- Job: a support point between a welded tube frame and the 10 mm steel deck of a welding machine. The deck is screwed down here.
- Below: a 60 mm square steel tube with 8 mm corner radii. Under the screw's axis its wall has a 25 mm hole.
- Above: the deck, held by one M8 x 20 countersunk screw on the pad's centre, which reaches 10 mm below the deck.
- At eight of the twelve places a sheet flange butts against the pad, 25 mm from the screw's axis.
- All support faces must end in one plane, although the frame distorts as it is welded.
- Load: at worst the whole table load, 1,500 N, on one pad.
- Dry workshop; 720 a year.

The pad has to be weldable and then true, so it is S235 plate, laser-cut and welded to the tube. Only then are all pads faced in one plane and tapped, because any accuracy given earlier would be lost in the welding.

It is 50 mm square, which brings its edge to the sheet flange at 25 mm and ends over the tube's rounded edges, where there is room for the weld. Pressure is no issue: 1,500 N on 50 x 50 mm is 0.6 MPa.

The finished thickness is 12 mm. The screw reaches 10 mm in, eight turns of M8, and stops 2 mm short of the underside. The thread goes right through, so the tap runs out into the tube's 25 mm hole. The corners have a 3 mm radius.

The model, in build123d:

```python
"""Deck pad. All pads are milled to one plane, drilled and tapped after the frame is welded."""

import math
from collections import namedtuple
from build123d import *

UP = (0, 0, 1)
RIGHT = (1, 0, 0)
REAR = (0, 1, 0)
CUT = Mode.SUBTRACT
Metric = namedtuple("Metric", "pitch core clear head counterbore key")
METRIC = {3: Metric(0.5, 2.5, 3.4, 5.5, 6.5, 2.5), 4: Metric(0.7, 3.3, 4.5, 7, 8, 3), 5: Metric(0.8, 4.2, 5.5, 8.5, 10, 4),
          6: Metric(1, 5, 6.6, 10, 11, 5), 8: Metric(1.25, 6.8, 9, 13, 15, 6), 16: Metric(2, 14, 18, 24, 26, 14)}
PAD = 50
PAD_T = 12


def at(point=(0, 0, 0), way=UP, along=None):
    """A place whose z points along way."""
    return Location(Plane(origin=point, x_dir=along or (REAR if abs(way[0]) > 0.9 else RIGHT), z_dir=way))


def sunk(places, depth):
    return [place * Pos(0, 0, -depth) for place in places]


def span(size, centre=0):
    return centre - size / 2, centre + size / 2


def barrel(d, zs, places=(Location(),), mode=Mode.ADD):
    with Locations(*sunk(places, -sum(zs) / 2)):
        Cylinder(d / 2, abs(zs[1] - zs[0]), mode=mode)


def prism(face, plane, between, mode=Mode.ADD):
    """Extrudes a sketch on a plane from one offset to another."""
    extrude(plane.offset(between[0]) * face, amount=between[1] - between[0], dir=plane.z_dir, mode=mode)


def drill(places, d, depth):
    barrel(d, (-depth, 0), places, CUT)


def tap(places, m, depth, blind=True):
    drill(places, m, depth)
    if blind:
        drill(places, METRIC[m].core, depth + 3 * METRIC[m].pitch)


def outline(corners):
    """A sketch through corners (u, v), or (u, v, radius) where they are round."""
    points, edges, ends = [Vector(*c[:2]) for c in corners], [], []
    for k, (corner, p) in enumerate(zip(corners, points)):
        radius = corner[2] if len(corner) > 2 else 0
        a, b = (points[k - 1] - p).normalized(), (points[(k + 1) % len(points)] - p).normalized()
        half = math.radians(a.get_angle(b)) / 2
        ends.append((p + a * radius / math.tan(half), p + b * radius / math.tan(half)))
        if radius:
            edges.append(Edge.make_three_point_arc(ends[-1][0], p + (a + b).normalized() * (radius / math.sin(half) - radius), ends[-1][1]))
    edges += [Edge.make_line(ends[k - 1][1], ends[k][0]) for k in range(len(ends)) if (ends[k - 1][1] - ends[k][0]).length > 1e-6]
    face = Face(Wire.combine(edges)[0])
    return face if face.normal_at().Z > 0 else -face


def panel(us, vs, radius=0):
    return outline([(us[0], vs[0], radius), (us[1], vs[0], radius), (us[1], vs[1], radius), (us[0], vs[1], radius)])


def pad_outline(size):
    return panel(span(size), span(size), 3)


with BuildPart() as pad:
    prism(pad_outline(PAD), Plane.XY, (0, PAD_T))
    tap([at((0, 0, PAD_T))], 8, PAD_T, blind=False)

result = pad.part
```
